An air ejector blows out of a 20 mm hole in the top of an aluminium vacuum bar, and people nearby complain about the hiss. The exhaust is to pass through a 15 mm slab of open-cell foam, held over the hole by this part. Flow is up to 370 l/min, and it should leave at no more than 3 m/s. The hole lies on the bar's centre line, where the metal is 9 mm thick. From the hole's centre there are 124 mm free toward the bar's end and 44 mm the other way. Nut slots leave 87 mm of width between them. Wood dust falls on it all day. We use 120 a year.

This is a thin box with an inside shaped to the foam, and 120 a year don't pay for a mould. It is sintered from PA12 powder and needs no draft.

The box is 150 × 82 × 26 mm, which fits between the slots and the neighbours. Its walls are 3 mm thick. The foam is glued under the roof and leaves a space 8 mm high below it, where the jet from the hole can spread along the box before it enters the foam.

A window of 90 × 24.6 mm in the roof lets the air out at 370 l/min / 2,214 mm² = 2.8 m/s. The foam closes it from inside against dust.

Two M5 screws, 62 mm either side of the middle, go through solid columns at the ends. Their seats are sunk 16 mm, so each screw clamps only 10 mm of plastic.

The model, in build123d:

```python
"""Silencer housing. The origin is the middle of its open foot, on the bar's top; the exhaust hole's centre lies at x = 33, and the bar's near end toward -x."""

import math
from dataclasses import dataclass, replace
from build123d import *

BAR_H = 48
SILENCER_WALL = 3
SILENCER_FOAM_T = 15
PITCH = {3: 0.5, 4: 0.7, 5: 0.8, 6: 1, 8: 1.25, 10: 1.5, 12: 1.75, 16: 2, 20: 2.5, 24: 3, 9.73: 0.907, 13.16: 1.337}
CLEARANCE = {3: 3.4, 4: 4.5, 5: 5.5, 6: 6.6, 8: 9, 10: 11, 12: 13.5, 16: 17.5, 20: 22, 24: 26}
COUNTERBORE = {4: 8, 5: 10, 6: 11, 8: 15, 10: 18, 12: 20, 16: 26, 24: 48}


def along_z(x=0, y=0, z=0):
    return Plane((x, y, z), (1, 0, 0), (0, 0, 1))


def flipped(plane):
    return Plane(plane.origin, plane.x_dir, -plane.z_dir)


def polar(radius, degrees):
    return (radius * math.cos(math.radians(degrees)), radius * math.sin(math.radians(degrees)))


def outline(points, plane=Plane.XY):
    """A sketch through corners (u, v), or (u, v, radius) where one is rounded."""
    with BuildSketch(plane) as sketch:
        with BuildLine():
            Polyline(*[p[:2] for p in points], close=True)
        make_face()
        for u, v, radius in (p for p in points if len(p) == 3):
            fillet(sketch.vertices().sort_by_distance((u, v, 0))[0], radius)
    return sketch.sketch


def turned(profile, plane=Plane.XY):
    """The solid of a profile (radius, height) about the plane's normal."""
    with BuildPart() as part:
        revolve(outline(profile, Plane(plane.origin, plane.x_dir, -plane.y_dir)), Axis(plane.origin, plane.z_dir))
    return part.part


def cut(*tools):
    add(list(tools), mode=Mode.SUBTRACT)


def copies(shape, plane, points):
    return [shape.moved(plane.location * Pos(u, v)) for u, v in points]


def moved_plane(frame, plane):
    return Plane(frame.location * plane.location)


@dataclass(frozen=True, eq=False)
class Holes:
    """Like holes that go in against the plane's normal.

    kind: through, flat (a counterbore or spot face), blind, ream, seat (a bored fit), tap (blind) or thread (tapped through).
    above: how far the metal stands over the plane. lead: the chamfer at the mouth. fine: the pitch of a fine thread."""
    name: str
    plane: Plane
    points: tuple
    d: float
    depth: float
    kind: str = "through"
    above: float = 0
    lead: float = 0
    fine: float = 0

    @property
    def pitch(self):
        return self.fine or PITCH[self.d]

    @property
    def pilot(self):
        """Diameter and depth of the drill that goes before the tap or reamer."""
        if self.kind in ("tap", "thread"):
            return round((self.d - self.pitch) * 10 + 0.01) / 10, self.depth + math.ceil(2 * self.pitch)
        return (self.d - 0.3, self.depth + 2) if self.kind == "ream" else (self.d, self.depth)

    def solids(self):
        r, (pilot, deep) = self.d / 2, self.pilot
        mouth = [(0, self.above), (r + self.lead, self.above), (r, self.above - self.lead)] if self.lead else [(0, self.above), (r, self.above)]
        tip = (0, -deep - pilot / 2 * math.tan(math.radians(31)))
        floor = {"blind": [tip], "tap": [(pilot / 2, -self.depth), (pilot / 2, -deep), tip], "ream": [(pilot / 2, -self.depth), (pilot / 2, -deep), tip]}
        return copies(turned(mouth + [(r, -self.depth)] + floor.get(self.kind, [(0, -self.depth)])), self.plane, self.points)

    def threads(self):
        at = lambda u, v, w: [round(c, 3) for c in self.plane.from_local_coords((u, v, w))]
        return [{"male": False, "d": self.d, "pitch": self.pitch, "from": at(u, v, 0), "to": at(u, v, -self.depth)} for u, v in self.points if self.kind in ("tap", "thread")]


def bore(holes):
    """Cuts each set of holes from the part that is being built."""
    for group in holes:
        cut(*group.solids())


@dataclass(frozen=True, eq=False)
class Bolts:
    """Screws whose heads bear on the plane; grip is what they clamp."""
    plane: Plane
    points: tuple
    d: int
    length: float
    grip: float
    head: str = "Cap"

    def on(self, frame):
        return replace(self, plane=moved_plane(frame, self.plane))

    def from_behind(self, z):
        """The same pattern, screwed in the other way with the heads at z."""
        return replace(self, plane=flipped(along_z(z=z)), points=tuple((u, -v) for u, v in self.points))

    def places(self, *frames, down=0):
        return [frame * self.plane.location * Pos(u, v, -down) for frame in frames for u, v in self.points]

    def but(self, angles):
        """The same circle without the screws that lie at these angles, as seen from the tips."""
        return replace(self, points=tuple(p for p in self.points if all(math.dist(p, polar(math.hypot(*p), -a)) > 1 for a in angles)))

    def clear(self, start=0, end=None):
        return Holes(f"clearance for M{self.d}", self.plane.offset(-start), self.points, CLEARANCE[self.d], (end or self.grip) - start)

    def sunk(self, above):
        return Holes(f"seats for M{self.d} heads", self.plane.offset(above), self.points, COUNTERBORE[self.d], above, "flat")

    def tapped(self, through=0):
        depth = through or math.ceil(self.length - self.grip + 1.5 * PITCH[self.d] + 0.5)
        return Holes(f"M{self.d} threads", self.plane.offset(-self.grip), self.points, self.d, depth, "thread" if through else "tap")


@dataclass(frozen=True, eq=False)
class Silencer:
    """A housing over a bar's exhaust: its place along the bar, its size, and how far its screws lie from its middle."""
    x: int
    size: tuple
    screws: int

    @property
    def bolts(self):
        return Bolts(along_z(z=10), ((-self.screws, 0), (self.screws, 0)), 5, 16, 10)

    @property
    def plane(self):
        return along_z(self.x, 0, BAR_H)

    @property
    def plenum(self):
        return self.size[2] - SILENCER_WALL - SILENCER_FOAM_T


NEAR_SILENCER = Silencer(-605, (150, 82, 26), 62)


def silencer_room(silencer):
    length, width, _ = silencer.size
    with BuildSketch() as room:
        RectangleRounded(length - 2 * SILENCER_WALL, width - 2 * SILENCER_WALL, 3)
        with Locations(*silencer.bolts.points):
            Rectangle(length - 2 * silencer.screws, 16, mode=Mode.SUBTRACT)
    return room.sketch


silencer = NEAR_SILENCER

(length, width, height), bolts = silencer.size, silencer.bolts
with BuildPart() as housing:
    with BuildSketch():
        RectangleRounded(length, width, 6)
    extrude(amount=height)
    chamfer(housing.faces().sort_by(Axis.Z)[-1].edges(), 2)
    extrude(silencer_room(silencer), height - SILENCER_WALL, mode=Mode.SUBTRACT)
    with BuildSketch(Plane.XY.offset(height)):
        RectangleRounded(min(0.6 * length, 2 * silencer.screws - 30), 0.3 * width, 3)
    extrude(amount=-SILENCER_WALL, mode=Mode.SUBTRACT)
    bore([bolts.sunk(height - bolts.grip), bolts.clear()])

result = housing.part
```
